Side plate of a two-roller bogie under a stacker's leg; two plates make a bogie.

- It swings 6.6° each way about a fixed pin, through a pressed-in bush of 20 × 23 × 15 mm. The pin's axis is the datum, 40 mm above the floor.
- Two roller axles of 20 mm sit 52 mm in front of the datum and 52 mm behind it. They must not turn or creep sideways, and must come out for service from above and the side.
- The gap between the roller's washer and the leg's cheek is 15.5 mm.
- Room along the leg: 102 mm forwards, 96 mm backwards. The fork's skin comes down to 84 mm above the floor.
- Worst load: 3.65 kN on one axle alone.
- Dusty mill floors; 1,200 a year.

At 1,200 a year a flat profile is the cheapest answer: 15 mm S355, laser-cut, then reamed for bush and axles. The thickness matches the bush and leaves 0.5 mm in the gap.

The plate is 152 × 48 mm with 18 mm corners. That leaves 28 mm of metal round each 20 mm axle hole, counted across the plate. The weakest section is at the 23 mm bush hole: 3.65 kN × 52 mm / 5,130 mm³ = 37 MPa.

Each axle is locked by an M8 set screw. Its thread runs from the upper edge straight down into the axle's hole, so a key reaches it from above while the bogie is in the leg. Nothing stands out at the sides, where there is no room.

Powder coating keeps off rust. The three bores and both threads are masked for it: a coat of 0.06 mm or more on the wall would keep the axles out.

CAD program (FreeCAD, mm):

```python
"""Bogie rocker, drawn lying flat.

The origin is on the pin's axis, at one face. x runs along the leg; y, here called REAR, points up once the plate is in the leg.
"""

import FreeCAD as App
import Part
from FreeCAD import Vector

SIDES = (-1, 1)
REAR = Vector(0, 1, 0)
BOGIE_HALF = 52
BOGIE_BUSH_D = 23
ROCKER_H = 48
ROCKER_T = 15
ROLLER_BEARING = (20, 47, 14)

length = 2 * BOGIE_HALF + ROCKER_H
rocker = Part.makeBox(length, ROCKER_H, ROCKER_T, Vector(-length / 2, -ROCKER_H / 2, 0))
corners = [e for e in rocker.Edges if abs(e.CenterOfMass.z - ROCKER_T / 2) < 0.001]
rocker = rocker.makeFillet(18, corners)

holes = [Part.makeCylinder(BOGIE_BUSH_D / 2, ROCKER_T + 2, Vector(0, 0, -1))]
for s in SIDES:
    holes.append(Part.makeCylinder(ROLLER_BEARING[0] / 2, ROCKER_T + 2, Vector(s * BOGIE_HALF, 0, -1)))
    holes.append(Part.makeCylinder(8 / 2, ROCKER_H / 2, Vector(s * BOGIE_HALF, ROCKER_H / 2, ROCKER_T / 2), REAR * -1))
rocker = rocker.cut(holes[0].multiFuse(holes[1:]))

result = rocker
Part.show(result)
```
